Housing for the motor of a small robot joint, 100 a year. z runs toward the output; z = 0 is the link's seat.

- Link: bore 70 above the seat, 55 below it; eight M3 screws on a 64 mm circle, first at 22.5°, clamp reducer and housing to it.
- Reducer: sits at z = 4, with a centring recess 56 across, 2 deep.
- Stator: 50 across, glued in from z -13 to -5; windings stand out 4.5 mm at each end. The gap to the rotor is 0.6 mm.
- Rear shaft bearing: 26 across, 5 wide, from -25 to -20, pressed backward with 130 N. The shaft is 17 across through the bearing and on to z = -26, and 16 behind that.
- Brake: against z = -26, by three M3 screws on a 42 mm circle, first at 60°. They enter 5.4 mm in one joint and 7.4 in the other.
- A 3 mm motor lead in a bush for a 5 mm hole leaves rearward, 20.5 from the axis at 0°.

The link carries the motor's heat away.

With 0.6 mm between rotor and stator, the stator's bore, the bearing seat and the reducer's spigot must share one axis. So every bore gets smaller toward the rear, and all three are turned from the front in one chucking. The material is 6061-T6, light and good at leading heat to the link.

The stator's bore is 50.05, for a thin layer of glue, and ends on a 1 mm step at z -13. A 48 mm room behind it leaves the windings 1 mm from the floor. The bearing's seat ends in a lip with a 23.5 mm opening, which takes the 130 N.

The body is 54 across, so it clears the link's 55 mm bore and keeps a 2 mm wall round the stator. A flange 4 mm thick and 69.96 across centres it in the link. The spigot is 55.96 and 1.5 high.

The floor is 7.5 mm thick, so the longer brake screws find thread all the way and end just short of the windings' room.

The model, in CadQuery:

```python
"""Motor case 14."""

from math import hypot
import cadquery as cq

CLEAR = {2.5: 2.9, 3: 3.4, 4: 4.5, 5: 5.5, 6: 6.6, 8: 9}
SLIP = 0.04
BOND = 0.05
LEAD_IN = 0.5

outer = 70  # reducer
stator = 50  # motor

bolt_circle = outer - 6
case = stator + 4
spigot = outer - 14
lead = stator / 2 - 4.5

CASE_FLANGE, CASE_SPIGOT, CASE_END, CASE_FLOOR = 4, 1.5, -26, -18.5
STACK_Z = -13
BEARING_OD = 26
BEARING_LIP = 23.5
REAR_BEARING_Z = -25
BRAKE_CIRCLE = 42
LEAD_HOLE = 5


def broken(profile):
    """The corners of an outline; a third number chamfers that corner."""
    corners = []
    for before, here, after in zip(profile[-1:] + profile, profile, profile[1:] + profile[:1]):
        if len(here) == 2:
            corners.append(here)
            continue
        for other in before, after:
            part = here[2] / hypot(other[0] - here[0], other[1] - here[1])
            corners.append((here[0] + (other[0] - here[0]) * part, here[1] + (other[1] - here[1]) * part))
    return corners


bore, winding, body = (stator + BOND) / 2, stator / 2 - 1, case / 2
motor_case_section = [
    (BEARING_LIP / 2, CASE_END),
    (body, CASE_END, LEAD_IN),
    (body, 0),
    (outer / 2 - SLIP / 2, 0, LEAD_IN),
    (outer / 2 - SLIP / 2, CASE_FLANGE),
    (spigot / 2 - SLIP / 2, CASE_FLANGE),
    (spigot / 2 - SLIP / 2, CASE_FLANGE + CASE_SPIGOT, 0.3),
    (bore, CASE_FLANGE + CASE_SPIGOT, LEAD_IN),
    (bore, STACK_Z),
    (winding, STACK_Z),
    (winding, CASE_FLOOR),
    (BEARING_OD / 2, CASE_FLOOR, LEAD_IN),
    (BEARING_OD / 2, REAR_BEARING_Z),
    (BEARING_LIP / 2, REAR_BEARING_Z),
]

flange_face = cq.Workplane("XY", origin=(0, 0, CASE_FLANGE))
floor_face = cq.Workplane("XY", origin=(0, 0, CASE_FLOOR))

result = (
    cq.Workplane("XZ")
    .polyline(broken(motor_case_section))
    .close()
    .revolve(360, (0, 0), (0, 1))
    .copyWorkplane(flange_face)
    .polarArray(bolt_circle / 2, 22.5, 360, 8)
    .circle(CLEAR[3] / 2)
    .cutBlind(-CASE_FLANGE)
    .copyWorkplane(floor_face)
    .polarArray(BRAKE_CIRCLE / 2, 60, 360, 3)
    .circle(3 / 2)
    .cutBlind(CASE_END - CASE_FLOOR)
    .copyWorkplane(floor_face)
    .pushPoints([(lead, 0)])
    .circle(LEAD_HOLE / 2)
    .cutBlind(CASE_END - CASE_FLOOR)
)
```
